- Carries the hand lever that pushes an exchangeable tool head off its fixed shaft.
- Datum: the shaft's axis, at the front face of the head's end plate; y forward.
- Shaft: its tip, 9 mm across, ends at y = 16.
- Lever: 10 wide, 3.5 thick, 52 long, on a 3 mm pin. Its cam reaches 10 mm from the pin at full throw, and must move the head by 4.5.
- At rest the lever hangs straight down and must not swing inward.
- Hand force of 20 N; with the cam's 3.5 mm offset, about 300 N on the pin.
- A cover stands from y = 16.5 to 19, with an opening 20 wide and 22 high, its middle 0.5 below the axis. Behind it there is more room above and below.
- Used at every change of head. 150 a year.

The pin's place follows from the cam: 16 + 10 - 4.5 = 21.5 mm ahead of the plate.

I mill the piece from 6061-T6 in two set-ups. The nose is 19 x 21 mm and passes the cover's opening with 0.5 to spare on every side. Behind the cover it widens to a foot 37 high and 4 thick, with an M3 screw above and one below the nose. Each takes half of the 300 N.

A slot 10.2 wide leaves two cheeks of 4.4. The pin is pressed into both, and bears on each with 150 / (3 x 4.4) = 11 MPa. Behind the pin the slot is deep enough for the cam's full reach, plus 0.5. At its lower edge a step 2 high is left standing, and the hanging lever rests against it. The slot's two corners on this step have a radius of 2, for a cutter that must reach 16 deep; the cam passes 0.5 above the radii and 0.1 from each cheek. A step 4 high would leave room for a radius of 0.9 at most, too small for such a cutter. A 9.5 mm bore lets the shaft's tip through to the cam.

CAD program (CadQuery, mm):

```python
"""Clevis. Here y runs backward and z up; the shaft's axis lies at x = 27, z = 27, and the end plate's front face at y = -76."""

import cadquery as cq

CLEARANCE = {2: 2.4, 2.5: 2.9, 3: 3.4, 4: 4.5, 5: 5.5, 6: 6.6, 8: 9}
TIGHT = 0.01  # interference of the seat of a bearing or dowel


def about(middle, span):
    return middle - span / 2, middle + span / 2


ROW_X = 21
ROW_Y = -64
SHAFT_X = 48
SHAFT_Z = 338
SHAFT_TIP = (9, 17)
HEAD = (ROW_X, ROW_Y, 311)
SEAT_X, SEAT_Z = SHAFT_X - HEAD[0], SHAFT_Z - HEAD[2]  # the shaft's axis
PLATE_L = 139
END_T = 6.5
END_Y = PLATE_L / 2 + END_T
CLEVIS_W, CLEVIS_Z, CLEVIS_FRONT, PIVOT_Y = 19, (16, 37), -103, -97.5
SCREW_D, SCREW_GRIP = 3, 4
SCREW_SEATS = [(SEAT_X, 12), (SEAT_X, 41)]  # x, z
LEVER_W = 10
LEVER_Y = (-100, -96.5)
CAM_R = 6.5
CAM_THROW = 3.5


def block(x, y, z):
    """A block between the given limits."""
    return cq.Workplane("XY", origin=(x[0], y[0], z[0])).box(
        x[1] - x[0], y[1] - y[0], z[1] - z[0], centered=False
    )


x, slot = about(SEAT_X, CLEVIS_W), about(SEAT_X, LEVER_W + 0.2)

lever_slot = block(slot, (CLEVIS_FRONT, LEVER_Y[1]), CLEVIS_Z)  # the hanging lever rests on this step
# the cutter's radius stays on the step; the upper corners lie above the nose
cam_slot = (
    block(
        slot,
        (CLEVIS_FRONT, PIVOT_Y + CAM_R + CAM_THROW + 0.5),
        (CLEVIS_Z[0] + 2, CLEVIS_Z[1] + 3),
    )
    .edges("|Y")
    .fillet(2)
)
shaft_hole = (
    cq.Workplane("XZ", origin=(SEAT_X, -END_Y, SEAT_Z))
    .circle((SHAFT_TIP[0] + 0.5) / 2)
    .extrude(16)
)
pivot_hole = (
    cq.Workplane("YZ", origin=(x[0], PIVOT_Y, SEAT_Z))
    .circle((3 - TIGHT) / 2)
    .extrude(CLEVIS_W)
)
screw_holes = (
    cq.Workplane("XZ", origin=(0, -END_Y, 0))
    .pushPoints(SCREW_SEATS)
    .circle(CLEARANCE[SCREW_D] / 2)
    .extrude(SCREW_GRIP)
)

clevis = (
    block(x, (-END_Y - SCREW_GRIP, -END_Y), (8, 45))
    .union(block(x, (CLEVIS_FRONT, -END_Y), CLEVIS_Z))
    .cut(lever_slot)
    .cut(cam_slot)
    .cut(shaft_hole)
    .cut(pivot_hole)
    .cut(screw_holes)
)

result = clevis
```
